Carrying handles on the tail of a mower must stand clear of the cover, so that a gloved hand fits under them. Each handle rests on two posts.

With the cover's upper face as zero, the underside of the handle's eye lies at 58 mm. The eye's socket is 25 mm wide. An M6 screw runs down through eye, post and cover into a steel bracket under the cover, which is 3 mm thick and made of formed plastic. At the rearmost post of each handle, the cover's flat top ends 11.5 mm from the screw's axis, toward the outer rear corner, and falls away in an edge of 10 mm radius. A lift pulls up with up to 140 N a post, and this goes through the screw; the post is squeezed by about 2 kN when the screw is tightened. It is in full view, in sun and rain, and must not mark the cover. Colour: black, all through. At four a machine, we use 600 a year.

The post works in compression as a thick spacer, so plastic is strong enough. I turn it from black acetal rod: it machines quickly, doesn't rust, and a scratch stays black. At this number a mould wouldn't be worth its cost for so plain a shape.

The body is 25 mm in diameter, to match the handle's eye, and 58 mm long. The bore of 6.6 mm clears the screw.

The foot widens to 29 mm over 2.5 mm of height, with a rounded edge. This spreads the 2 kN over 626 mm², or 3.2 MPa on the formed cover. At the rearmost post of each handle, 3 mm of the foot reaches over the cover's rounded edge: there it bears on about 590 mm², or 3.4 MPa, which the cover also stands, and a gap of up to 0.5 mm shows under the rim. The last 7 mm at the top narrow to 21 mm, which leads the post into the eye. There the pressure is 2,000 / 312 = 6.4 MPa, which acetal bears easily.

The model, in CadQuery:

```python
"""Rear post."""

import math
import cadquery as cq

CLEAR = {3: 3.4, 4: 4.5, 5: 5.5, 6: 6.6, 8: 9}
DECK_Z = 252
POST_D = 25
REAR_EYE_Z = 310

POST_FOOT = 29

# The rear post stands on a pad.
r, foot, length = POST_D / 2, POST_FOOT / 2, REAR_EYE_Z - DECK_Z

# The side bends into the tapered top with a radius of 20.
turn = math.atan2(2, 7)
setback = 20 * math.tan(turn / 2)

result = (
    cq.Workplane("XZ")
    .moveTo(CLEAR[6] / 2, 0)
    .lineTo(foot, 0)
    .lineTo(foot, 2.5 - 1.5)
    .tangentArcPoint((foot - 1.5, 2.5), relative=False)
    .lineTo(r, 2.5)
    .lineTo(r, length - 7 - setback)
    .tangentArcPoint(
        (r - setback * math.sin(turn), length - 7 + setback * math.cos(turn)),
        relative=False,
    )
    .lineTo(r - 2, length)
    .lineTo(CLEAR[6] / 2, length)
    .close()
    .revolve(360, (0, 0, 0), (0, 1, 0))
)
```
